In an air-driven rope hoist, this piston pushes a turning drum sideways along a fixed screw. It must seal on the outside and the inside.

- Cylinder: 250 mm bore, air at up to 0.7 MPa on one side only.
- The fixed screw through the middle is 40 mm outside. Where the piston runs it has no thread, only a plain ground land for the inner seal.
- Outer seal: lip seal 250 x 234 x 9 mm. Guide band: 250 x 245 x 10 mm.
- Inner seal: 40 x 52 x 7 mm, pressed in from the air side.
- On the drum side it pushes a thrust bearing whose washer is 85 mm outside and sits 4 mm deep.
- The end stops are 122 mm apart, and 80 mm of travel is needed. At the drum end it lands on a step that narrows the bore to 240 mm.
- Slow strokes, indoors, 12 a year.

Everything here is round about one axis, so the piston is turned from 6061-T6, which is light and doesn't rust in damp air.

Its height is 40 mm, which leaves 82 mm of travel. The outside needs all of it: a 10 mm groove for the band, a 10 mm groove for the 9 mm seal, and lands of 5, 8 and 7 mm. The lands are 249 mm across, so only band and seal touch the bore, yet they still overlap the 240 mm step.

Air pushes with 0.7 x π/4 x (250² - 40²) = 33.5 kN. Across a diameter that gives about 12 MPa, counting only the metal outside the bearing seat, so the seals set the height and not strength.

An 85.05 mm recess, 4 mm deep, centres the bearing washer. A 52 mm seat, 7 mm deep, holds the inner seal, and the 41 mm bore between them clears the screw.

The model, in FreeCAD:

```python
"""Piston."""

import FreeCAD as App
import Part
from FreeCAD import Vector

PLAY = 0.05
LEAD_IN = 0.5
BORE = 250
SCREW_D = 40
THRUST = (60, 85, 17)
PISTON_T = 40


def half_section(*corners, edge=LEAD_IN):
    """The face of a turned piece from (diameter, z), up the outside and down the inside; square edges get a lead-in."""
    points, broken = [Vector(d / 2, 0, z) for d, z in corners], []
    for before, here, after in zip([points[-1], *points], points, [*points[1:], points[0]]):
        back, on = (before - here).normalize(), (after - here).normalize()
        broken += [here + back * edge, here + on * edge] if back.cross(on).y > 0.99 else [here]
    return Part.Face(Part.makePolygon([*broken, broken[0]]))


def stepped(start, outside, inside):
    """A half section from lists of (diameter, z where it ends), both rising from start."""
    def corners(steps):
        return [(d, z) for (d, end), begin in zip(steps, [start, *[z for _, z in steps]]) for z in (begin, end)]
    return half_section(*corners(outside), *reversed(corners(inside)))


land = BORE - 1
# grooves for the guide band and the lip seal; seats for the thrust bearing and the rod seal
profile = stepped(0, [(land, 5), (BORE - 5, 15), (land, 23), (BORE - 16, 33), (land, PISTON_T)],
                  [(THRUST[1] + PLAY, 4), (SCREW_D + 1, PISTON_T - 7), (52, PISTON_T)])
piston = Part.makeSolid(profile.revolve(Vector(0, 0, 0), Vector(0, 0, 1), 360))

result = piston
Part.show(result)
```
